When a toy pick-up stands up as a dinosaur, the front corner of its right fender becomes a foot. It needs three silver toes, which also pass for a bumper corner on the car.

Points are (x forward, z up) in mm; "out" is the distance to the right of the toy's mid-plane.

- A green ABS toe block stands out of the fender. Its outline at 25 out: (137, 46.6), (146, 44.2), (152.8, 39.3), (157.2, 33.2), (156.4, 28.6), (150, 24.8), (143.5, 28). At 42 out: (136.9, 38.6), (143, 37.3), (148.3, 34.3), (151.5, 30.8), (151.1, 28), (148, 26.2), (143.8, 28.8).
- The fender's flat front passes through (142.3, 48.3) and (155.5, 22.3) at 25 out, and (137.8, 45.8) at 47 out.
- The head needs everything within 27 out.
- Standing, the leg tips 25 degrees nose-down about (118, 21), with the floor 21 below that point.
- It must stay on at a 90 N pull. No sharp points.
- 200,000 a year.

The toes differ from the fender in colour, so they are a separate cap that goes over the toe block. I mould it in ABS, the same plastic as the leg, so that one solvent glue bonds both. A sprayed silver coat of 20 micrometres gives the metal look. The back and the inside are masked from it: the solvent must reach bare ABS, or the cap holds only as well as its paint.

The inside follows the block and the back follows the fender's flat, both with 0.05 mm for glue. The block takes the side load and places the cap, so the glue is not alone. It also cores the piece, but not enough by itself: at the front it would leave the toes some 3.5 to 4.5 mm thick, and ABS tends to sink above about 3.5 mm. So a hollow goes up to 2 mm deeper behind the middle of each toe and leaves about 2.5 mm there. It narrows toward the front, so its core draws out at the back.

Between the hollows the inside stays on the block. These strips are as deep as before, but so narrow that the largest ball to fit in their plastic is little over 3 mm. With the back they keep over 200 mm2 for glue: the 90 N pull puts less than 0.5 N/mm2 on it, which solvent-bonded ABS bears many times over.

Outside are three toes side by side, each a little shorter than the one inboard of it, so the foot follows the fender's slant. Each is highest along its middle and 1.7 mm lower at its edges, where it meets the next. That gives clear grooves without sharp tips.

The inner side is trimmed just beyond 27 mm to clear the head. On the standing toy the lowest toe stays about 9 mm off the floor.

The model, in CadQuery:

```python
"""Right claw."""

import math
import cadquery as cq

GLUE = 0.05
C = "on curve"  # third entry of an outline point that a curve passes through


def side(p, y):
    return cq.Vector(p[0], y, p[1])


def normals(points):
    """The inward normal of each side of an outline."""
    sides = list(zip(points, points[1:] + points[:1]))
    hand = math.copysign(1, sum(a[0] * b[1] - b[0] * a[1] for a, b in sides))
    return [(hand * (a[1] - b[1]) / math.dist(a[:2], b[:2]), hand * (b[0] - a[0]) / math.dist(a[:2], b[:2])) for a, b in sides]


def inset(points, by):
    """The outline moved inward, by one distance or by one for each side."""
    ways, by, out = normals(points), by if isinstance(by, list) else [by] * len(points), []
    for k, p in enumerate(points):
        (ax, ay), (bx, by_), da, db = ways[k - 1], ways[k], by[k - 1], by[k]
        cross, dot = ax * by_ - ay * bx, ax * bx + ay * by_
        if dot > 0.8:
            du, dv = ((a + b) * (da + db) / 2 / (1 + dot) for a, b in ((ax, bx), (ay, by_)))
        else:
            du, dv = (da * by_ - db * ay) / cross, (db * ax - da * bx) / cross
        out.append((p[0] + du, p[1] + dv, *p[2:]))
    return out


def outline(points, y):
    """A closed side view outline at y: the curve it starts with, then straight sides."""
    end = max(k for k, p in enumerate(points) if len(p) == 3) + 1
    wire = cq.Workplane("XZ", origin=(0, y, 0)).spline([p[:2] for p in points[: end + 1]])
    for p in points[end + 1 :]:
        wire = wire.lineTo(*p)
    return wire.close()


def block(levels, wall):
    """The room inside a ruled loft through two (y, outline) pairs, open at the foot."""
    (y0, low), (y1, high) = levels
    steps = [(q[0] - p[0], q[1] - p[1]) for p, q in zip(low, high)]
    by = [
        wall * math.hypot(1, ((a[0] + b[0]) * n[0] + (a[1] + b[1]) * n[1]) / 2 / (y1 - y0))
        for a, b, n in zip(steps, steps[1:] + steps[:1], normals(low))
    ]
    t = 1 - wall / (y1 - y0)
    top = [(p[0] + (q[0] - p[0]) * t, p[1] + (q[1] - p[1]) * t, *p[2:]) for p, q in zip(low, high)]
    wires = [outline(inset(low, by), y0).val(), outline(inset(top, by), y0 + (y1 - y0) * t).val()]
    return cq.Workplane(obj=cq.Solid.makeLoft(wires, True))


def plan_prism(points):
    return cq.Workplane("XY").polyline(points).close().extrude(60)


LEG_FOOT = 25  # the blocks of the leg rise from this y, and are trimmed at the rim
LEG_RIM_FRONT = 27.2
LEG_FENDER = [
    (LEG_FOOT, [(87, 9), (88, 26), (96, 46), (104, 51, C), (118, 53.6, C), (131, 52.6, C), (142.3, 48.3), (155.5, 22.3), (141, 18.3), (131, 10.5)]),
    (47, [(88.5, 14.5), (90.5, 26), (97.5, 42), (104.5, 46.3, C), (118, 48.2, C), (130, 47.4, C), (137.8, 45.8), (149.6, 22.6), (140.6, 20.3), (131, 15)]),
]
LEG_TOE = [
    (LEG_FOOT, [(137, 46.6), (146, 44.2, C), (152.8, 39.3, C), (157.2, 33.2), (156.4, 28.6), (150, 24.8), (143.5, 28)]),
    (42, [(136.9, 38.6), (143, 37.3, C), (148.3, 34.3, C), (151.5, 30.8), (151.1, 28), (148, 26.2), (143.8, 28.8)]),
]
CLAW_RIBS = [  # inner y, outer y and the ridge of each toe
    (25.6, 33.6, [(134, 49.2), (146, 46.5, C), (154.6, 41, C), (159.6, 33.6, C), (159, 27.2), (149, 22.2), (138, 24)]),
    (32.4, 39.4, [(134, 46.4), (145, 44, C), (153.2, 39.2, C), (157.9, 32.4, C), (157.4, 26.6), (148.5, 22.7), (138, 24.2)]),
    (38.2, 44.6, [(134, 43.2), (143.5, 41.2, C), (150.8, 37, C), (155.2, 31.4, C), (154.8, 26.3), (148, 23.2), (138, 24.4)]),
]
CLAW_GROOVE = 1.7
CLAW_WALL = 2.5  # left behind the middle of each toe, against sink marks
CLAW_HOLLOW = ((140, 1.6), (160, 1.1))  # x and half width of the hollows, at the back and at the front


def claw_back():
    """All that lies behind the front face of the fender."""
    (y0, foot), (y1, top) = LEG_FENDER
    a, b, c = side(foot[6], y0), side(foot[7], y0), side(top[6], y1)
    front = cq.Plane(origin=a, xDir=b - a, normal=(b - a).cross(c - a))
    return cq.Workplane(front).workplane(offset=GLUE).rect(200, 200).extrude(-70)


def claw_hollow(y0, y1, ridge):
    """The room behind the middle of a toe. It ends with the toe block, so the claw's outer wall stays whole."""
    middle, end, ((x0, w0), (x1, w1)) = (y0 + y1) / 2, LEG_TOE[1][0], CLAW_HOLLOW
    band = [(x0, middle - w0), (x1, middle - w1), (x1, min(middle + w1, end)), (x0, min(middle + w0, end))]
    return outline(inset(ridge, CLAW_WALL), y0).extrude(y0 - y1).intersect(plan_prism(band))


def make_left_claw():
    claw = cq.Workplane("XY")
    for y0, y1, ridge in CLAW_RIBS:
        sections = ((y0, CLAW_GROOVE), ((y0 + y1) / 2, 0), (y1, CLAW_GROOVE))
        claw = claw.union(cq.Solid.makeLoft([outline(inset(ridge, by), y).val() for y, by in sections]))
    claw = (
        claw.cut(claw_back())
        .cut(block(LEG_TOE, -GLUE))
        .cut(plan_prism([(120, 0), (120, LEG_RIM_FRONT - 0.3), (170, LEG_RIM_FRONT + 0.5), (170, 0)]))
        .cut(plan_prism([(120, 45), (170, 43.6), (170, 50), (120, 50)]))
    )
    for rib in CLAW_RIBS:
        claw = claw.cut(claw_hollow(*rib))
    return claw


result = make_left_claw().mirror("XZ")
```
